A mobile robot's battery slides into a welded steel tub from the rear. We need the upright on each side of that mouth, to which the pack's end plate and the rear bumper are screwed.

Datum: the tub's centreline and the top of its floor.
- The side wall's inner face is 124 mm out. The deck's underside is 137 mm up.
- The pack is 200 mm wide and must pass between the two uprights.
- The end plate, 5 mm thick, has 6.6 mm holes 113 mm out, at 51 and 116 mm up.
- The bumper rail, 5 mm thick, has an M6 countersunk hole 113 mm out, 21 mm up.
- Both seat on the plane of the wall's rear end.

The pack weighs 15 kg and may be braked at 1 g. Bumper knocks press on the same face. Indoor use; 120 a year.

The upright has 24 mm between pack and wall. I make it 22 mm wide and weld it to the wall and floor, which leaves the pack 2 mm to pass. It fills the full 137 mm up to the deck.

It is flat S235, laser-cut from 6 mm plate. The thickness is set by the thread: three M6 holes go straight through, with one diameter of engagement, so no nuts are needed where no hand can reach. At 1 g the pack pulls 15 x 9.81 = 147 N, or 37 N on each of its four screws, which is little for such a thread.

All three holes lie on the strip's centreline, 11 mm from either edge. The piece is therefore the same on both sides of the mouth. It is coated with the finished weldment.

The model, in CadQuery:

```python
"""Battery jamb. x = 0 is its own centreline, 113 mm out from the tub's; z = 0 is the ground, 34 mm below the top of the tub's floor; +y points to the rear."""

import cadquery as cq

BASE_L = 924
SKIRT_Z = 70
BUMPER_Z = 40
BUMPER_RAIL_T = 5
BUMPER_INSET = 1
CHASSIS_INSET = BUMPER_INSET + BUMPER_RAIL_T
GROUND = 30
CHASSIS_FLOOR_T = 4
TUB_WALL_T = 6
CHASSIS_DECK_Z = 171
FLOOR_TOP = GROUND + CHASSIS_FLOOR_T
CHASSIS_Y = BASE_L / 2 - CHASSIS_INSET
JAMB_W = 22

BATTERY_SCREWS = (85, 150)

jamb = (
    cq.Workplane("XZ", origin=(0, CHASSIS_Y, 0))
    .moveTo(0, (FLOOR_TOP + CHASSIS_DECK_Z) / 2)
    .rect(JAMB_W, CHASSIS_DECK_Z - FLOOR_TOP)
    .pushPoints([(0, z) for z in ((BUMPER_Z + SKIRT_Z) / 2, *BATTERY_SCREWS)])
    .circle(6 / 2)
    .extrude(TUB_WALL_T)
)

result = jamb
```
